- Holds the supply socket and the hand switch of a small tablet press, and covers the wiring between them.
- It stands on a 5 mm base plate. Datum: the middle of its footprint on the plate. Two M3 screws come up from below at x ±13, y 0.
- The base ends at x +21 and y +21.5.
- Socket: M8 panel type, M10 body, 13 mm flange behind the wall, 10 mm deep with its pins. It faces +y, where the plug arrives.
- Switch: 6 mm threaded neck, case 13.2 x 7.9 and 14 deep with its pins, worked from above.
- A 3.4 mm cable leaves toward -y, along the base.
- Plug and lever are worked by hand, with about 20 N. Dry indoor air.
- 20 a year.

Socket and switch both fit from inside, so the part is a hood open toward the base: 18 x 34 x 21 mm with 1.6 mm walls. I print it in PA12 powder, since twenty a year pay for no mould and the hollow needs no supports.

The socket's axis is 8.5 mm up, which keeps its flange 2 mm off the base. The switch sits in the roof at y -7.5. Its case then ends 6 mm short of the socket's pins, which leaves room for soldered wires.

Two feet, 5 mm high, reach out to the screws and take 4 mm holes for M3 inserts, because threads in nylon wear. The cable leaves through a 3.8 mm square notch in the lower edge, so the hood can be set over it with the wiring finished. The notch is 0.4 mm wider than the cable and doesn't grip it, so by itself it would let a pull reach the soldered joints. I therefore have a 2.5 mm cable tie drawn tight round the cable just inside the wall, with its head on top, clear of the base. Its band, 1 mm thick, brings the cable to about 5.4 mm across, so it can't pass the notch and the wall takes the pull.

CAD program (OpenSCAD, mm):

```openscad
// Inlet. Open toward the base at z = 0; the supply cable leaves through a notch in the wall at -y.

$fn = 96;

SHEET = 5;
M3_INSERT = 4;
BOX_BOSS_D = 7.5;
CABLE_SLOT = 3.8;  // too narrow for the cable tie inside the wall, which takes a pull
INLET = [18, 34, 21];
INLET_WALL = 1.6;
INLET_SCREW_PITCH = 26;
CONNECTOR_Z = 8.5;
CONNECTOR_HOLE = 10.2;  // M8 panel socket, with its M10 x 0.75 body
SWITCH_Y = -7.5;
SWITCH_HOLE = 6.4;

width = INLET[0];
length = INLET[1];
height = INLET[2];
eps = 0.01;

module screw_positions() {
    for (x = [-1, 1] * INLET_SCREW_PITCH / 2)
        translate([x, 0, 0])
            children();
}

module body() {
    linear_extrude(SHEET)
        hull()
            screw_positions()
                circle(d = BOX_BOSS_D);
    translate([-width / 2, -length / 2, 0])
        cube(INLET);
}

module cavity() {
    translate([-width / 2 + INLET_WALL, -length / 2 + INLET_WALL, -eps])
        cube([width - 2 * INLET_WALL, length - 2 * INLET_WALL, height - INLET_WALL + eps]);
}

module inlet() {
    difference() {
        body();
        cavity();
        screw_positions()
            translate([0, 0, -eps])
                cylinder(d = M3_INSERT, h = SHEET + 2 * eps);
        translate([0, SWITCH_Y, -eps])
            cylinder(d = SWITCH_HOLE, h = height + 2 * eps);
        translate([0, length / 2, CONNECTOR_Z])
            rotate([90, 0, 0])
                cylinder(d = CONNECTOR_HOLE, h = 2 * INLET_WALL + 2 * eps, center = true);
        translate([-CABLE_SLOT / 2, -length / 2 - INLET_WALL - eps, -eps])
            cube([CABLE_SLOT, 2 * INLET_WALL + 2 * eps, CABLE_SLOT + eps]);
    }
}

inlet();
```
